A standing robot's rear body shell is held near its top by two brackets that hang from a horizontal frame plate.

- Datum: the outer of two 4.5 mm holes in the plate, at its underside. The second hole lies 14 mm further inward on the same radial line. M4 screws come down through both.
- The shell is 3.2 mm thick. Its inside face passes 27.7 mm outward and 40.9 mm below the datum, and leans outward 13° going down. It is round, with an inside radius of 140 mm at that height.
- An M4 screw enters there from outside, square to the shell. Nobody can reach behind it with a spanner.
- Load: 50 N pushed inward at that screw.
- Indoor air.
- 24 a year.

All three screws arrive from the far side of their neighbours, so the bracket itself must hold the threads. I use 4 mm mild steel, which gives M4 nearly six turns without nuts. It is laser-cut, bent once and zinc-plated.

The 40 mm foot lies under the plate, and the 50 mm leg leans out 13° so that it stands parallel to the shell, 0.3 mm behind it at mid-width. The shell's curve takes up 0.28 mm of that at the leg's two long edges, so a wider leg would need a larger gap. A square bracket would touch at one edge and pull the shell out of shape.

The width is 18 mm. A push of 50 N at 41 mm gives about 2 N·m. At the outer tapped hole, where 14 mm of width is left, that is 55 MPa against a yield of 235 MPa. The bend has a 4 mm inside radius, equal to the thickness. The leg also has a 5 × 8 mm slot, 24 mm from the bend corner.

CAD program (CadQuery, mm):

```python
"""Top bracket, drawn upside down: z = 0 is the foot's face against the plate, and z points down in use.

The origin is the bend's sharp outer corner, 18 mm outward of the datum hole; x points outward.
"""

import math
import cadquery as cq

BACK = (0, 1, 0)
BRACKET_T, BRACKET_W, BRACKET_REACH, BRACKET_HEIGHT, BRACKET_FEET = 4, 18, 40, 50, (18, 32)
BRACKET_SLOT, BRACKET_SLOT_Z, BRACKET_TAP_Z, BRACKET_LEAN = (8, 5), 24, 42, 13
BRACKET_TAP = 4  # M4, cut at the thread's major diameter


def polar(radius, angle):
    return radius * math.cos(math.radians(angle)), radius * math.sin(math.radians(angle))


def on_bracket(lean=0):
    """The outer face of a bracket's leg, with y up the leg from the bend."""
    out_x, down_z = polar(1, lean)
    return cq.Workplane(cq.Plane((0, 0, 0), BACK, (out_x, 0, -down_z)))


lean = BRACKET_LEAN

tip, heel = polar(BRACKET_HEIGHT, 90 - lean), (-BRACKET_T * math.tan(math.radians(45 - lean / 2)), BRACKET_T)
across = polar(BRACKET_T, 180 - lean)
inner_tip = (tip[0] + across[0], tip[1] + across[1])

angle = (
    cq.Workplane("XZ")
    .polyline([(-BRACKET_REACH, 0), (0, 0), tip, inner_tip, heel, (-BRACKET_REACH, BRACKET_T)])
    .close()
    .extrude(BRACKET_W / 2, both=True)
)
for corner, radius in (((0, 0), 2 * BRACKET_T), (heel, BRACKET_T)):
    angle = angle.edges(cq.selectors.NearestToPointSelector((corner[0], 0, corner[1]))).fillet(radius)

slot = on_bracket(lean).pushPoints([(0, BRACKET_SLOT_Z)]).slot2D(*BRACKET_SLOT, angle=90).extrude(-BRACKET_T)
leg_hole = on_bracket(lean).pushPoints([(0, BRACKET_TAP_Z)]).circle(BRACKET_TAP / 2).extrude(-BRACKET_T)
foot_holes = cq.Workplane("XY").pushPoints([(-x, 0) for x in BRACKET_FEET]).circle(BRACKET_TAP / 2).extrude(BRACKET_T)

result = angle.cut(slot).cut(leg_hole).cut(foot_holes)
```
